Each end of a flattened air piston needs a moving seal against 0.8 MPa from its own chamber; the side behind it is open to the atmosphere.

The bore is a rounded rhombus, 62 x 26.8 mm, with 14° flanks, crowns of 32 mm radius and ends of 8.5 mm radius. A plastic belt forms part of its crown, and your seal must press the belt the last 0.2 mm into its seat as it passes.

The groove is 8 mm long. Measured inward from the bore's outline, its floor lies at 5.5 mm, the wall on the chamber's side ends at 4 mm and the wall behind ends at 0.6 mm. The piston end is one piece, so the seal goes on over the chamber's side.

Speed is up to 0.5 m/s, over 400 mm strokes in a greased bore, with filtered air from 0.15 MPa. Two go into each cylinder: 6,000 a year.

Low friction at 0.15 MPa and a tight fit at 0.8 MPa call for a lip seal: the air itself opens the lips against bore and groove. Nitrile stands the grease and stretches over the 1.5 mm step into the groove.

The seal is 7.8 mm long, leaving 0.2 mm in the groove. It has a solid heel of 3.8 mm, then a V that opens toward the chamber. Both lips stand 0.6 mm proud at their crests. They measure 6.7 mm across in a 5.5 mm gap, a squeeze of 18%. That preload seals before pressure builds up, and also pushes the belt home.

Without pressure the heel stays 0.15 to 0.3 mm inside the bore. At 0.15 MPa it widens by less than 0.1 mm, so only the lip rubs. At 0.8 MPa the air squashes it by some 7%, at a modulus of about 8 MPa, and widens it by about 0.4 mm: the heel then rubs too, and friction rises.

It is compression moulded, parted at the crests; both lips fall away from them to the tip and to the heel, so the seal can enter the bore either end first.

The part in build123d (millimetres):

```python
"""Piston seal. A lip seal that opens toward its chamber; its lips are drawn as moulded, before they are squeezed."""

from math import cos, radians, sin, tan
from build123d import *

SLOPE = 14                            # of the bore's flanks, in degrees
BORE_W = 62
BORE_END_R = 8.5
BORE_CROWN_R = 32
BORE_END_X = BORE_W / 2 - BORE_END_R
BORE_HALF_H = (BORE_END_R - BORE_CROWN_R) / cos(radians(SLOPE)) + BORE_END_X * tan(radians(SLOPE)) + BORE_CROWN_R
SEAL_INSET = 5.5
SEAL_LIP = 0.6
SEAL_L, SEAL_HEEL, SEAL_CREST, SEAL_LIP_T = 7.8, 3.8, 7.2, 1.5


def across(y=0, z=0):
    """The plane across the cylinder at y; its axes are x and z, and it faces -y."""
    return Plane((0, y, z), x_dir=(1, 0, 0), z_dir=(0, -1, 0))


def rhombus(inset=0, z=0, blunt=0):
    """The bore's outline about the height z, moved inward by inset; a larger radius takes both tips back by blunt."""
    s, c = sin(radians(SLOPE)), cos(radians(SLOPE))
    crown_r, end_r = BORE_CROWN_R - inset, BORE_END_R - inset + blunt * s / (1 - s)
    tip = BORE_W / 2 - inset - blunt
    a = (crown_r * s, BORE_HALF_H - BORE_CROWN_R + crown_r * c)
    b = (tip - end_r + end_r * s, end_r * c)
    with BuildSketch() as outline:
        with BuildLine():
            for k in (1, -1):
                ThreePointArc((k * b[0], z - k * b[1]), (k * tip, z), (k * b[0], z + k * b[1]))
                Line((k * b[0], z + k * b[1]), (k * a[0], z + k * a[1]))
                ThreePointArc((k * a[0], z + k * a[1]), (0, z + k * (BORE_HALF_H - inset)), (-k * a[0], z + k * a[1]))
                Line((-k * a[0], z + k * a[1]), (-k * b[0], z + k * b[1]))
        make_face()
    return outline.sketch


def rhombic_body(stations, z=0, blunt=0):
    """A body along y through (y, inset) stations of the bore's outline."""
    with BuildPart() as body:
        loft([across(y) * rhombus(inset, z, blunt) for y, inset in stations], ruled=True)
    return body.part


def seal_hollow():
    """The V between the seal's lips."""
    middle = SEAL_INSET / 2
    with BuildPart() as hollow:
        add(rhombic_body([(SEAL_HEEL, middle - 0.5), (SEAL_L, SEAL_LIP_T - SEAL_LIP)]))
        add(rhombic_body([(SEAL_HEEL, middle + 0.5), (SEAL_L, SEAL_INSET + SEAL_LIP - SEAL_LIP_T)]), mode=Mode.SUBTRACT)
    return hollow.part


with BuildPart() as seal:
    add(rhombic_body([(0, 0.3), (SEAL_HEEL, 0.15), (SEAL_CREST, -SEAL_LIP), (SEAL_L, 0.1)]))
    add(rhombic_body([(0, SEAL_INSET - 0.1), (SEAL_HEEL, SEAL_INSET), (SEAL_CREST, SEAL_INSET + SEAL_LIP), (SEAL_L, SEAL_INSET - 0.1)]), mode=Mode.SUBTRACT)
    add(seal_hollow(), mode=Mode.SUBTRACT)

result = seal.part
```
